Two ball bearings, 4 x 11 x 4 mm, carry a drone motor's shaft. Their outer rings are held 11.5 mm apart by a tube with a 9.3 mm bore. We need the piece that goes between the inner rings, so that both bearings share the propeller's thrust of up to 37 N.

The inner rings are 6 mm across outside, and their seals start just beyond that. The shaft has a 3.99 mm journal and is slid in last, through both bearings, when nobody can reach this piece any more. It must therefore already lie in line. It turns with the shaft at up to 6,000 rpm and mustn't rub.

Damp salty air gets in. The yearly need is 1,600.

The length matters most: if this spacer and the outer tube differ, one bearing takes all the thrust. So it is turned from 6061, and its second end is faced so that the finished spacer has the outer tube's length, 11.5 mm.

The ends are 5.6 mm across, so they press on the 6 mm inner rings and stay off the seals. The bore is 4.1 mm, about 0.1 mm over the journal. At 37 N the ends carry 37 / 11.4 mm² = 3.2 MPa, so aluminium is ample.

Bare aluminium won't do in damp salty air, though. The rings and the shaft are stainless steel, and against them the spacer would corrode, first of all at its ends, where the length counts. So it gets a 10 µm anodised coat, and is held by its collar in the bath, so that no bare spot is left on the ends. The coat adds about 5 µm at each end, so the second end is first faced 0.01 mm short of the outer tube, to 11.49 mm. The model below has the finished length, 11.5 mm with the coat on.

The outer tube is bare aluminium between stainless rings too, and would lose its length in the same way. Its designer is asked for the same coat, with the 11.5 mm measured over it.

A plain tube would drop to one side before the shaft arrives. A collar in the middle, 9 mm across and 2 mm long, prevents that. It has 0.15 mm a side in the outer tube, so the bore stays near enough to the axis for the shaft's bevelled end to find it. Once the shaft is in, it centres the spacer and the collar runs free.

CAD program (build123d, mm):

```python
"""Shaft spacer. It lies between the inner rings, so that both bearings share the thrust; its collar keeps it in line until the shaft is in."""

from build123d import *

STACK_Z = 6.5
STACK_H = 14
BEARING_W = 4
LIP_T = 1
SHAFT_SPACER_BORE, SHAFT_SPACER_COLLAR = 4.1, (9, 2)
STACK_TOP = STACK_Z + STACK_H
BEARING_GAP = STACK_TOP - LIP_T - 2 * BEARING_W  # over the anodised coat; the spacer is faced to 0.01 less before it
NOSE_D = 5.6


def turned(profile):
    """A solid of revolution about z through (radius, z) corners."""
    with BuildPart() as part:
        with BuildSketch(Plane.XZ):
            with BuildLine():
                Polyline(*profile, close=True)
            make_face()
        revolve(axis=Axis.Z)
    return part.part


SHAFT_SPACER = [(NOSE_D / 2, BEARING_GAP), (NOSE_D / 2, (BEARING_GAP + SHAFT_SPACER_COLLAR[1]) / 2), (SHAFT_SPACER_COLLAR[0] / 2, (BEARING_GAP + SHAFT_SPACER_COLLAR[1]) / 2),
                (SHAFT_SPACER_COLLAR[0] / 2, (BEARING_GAP - SHAFT_SPACER_COLLAR[1]) / 2), (NOSE_D / 2, (BEARING_GAP - SHAFT_SPACER_COLLAR[1]) / 2), (NOSE_D / 2, 0)]

with BuildPart() as spacer:
    add(turned([(0, BEARING_GAP), *SHAFT_SPACER, (0, 0)]))
    Hole(SHAFT_SPACER_BORE / 2)

result = spacer.part
```
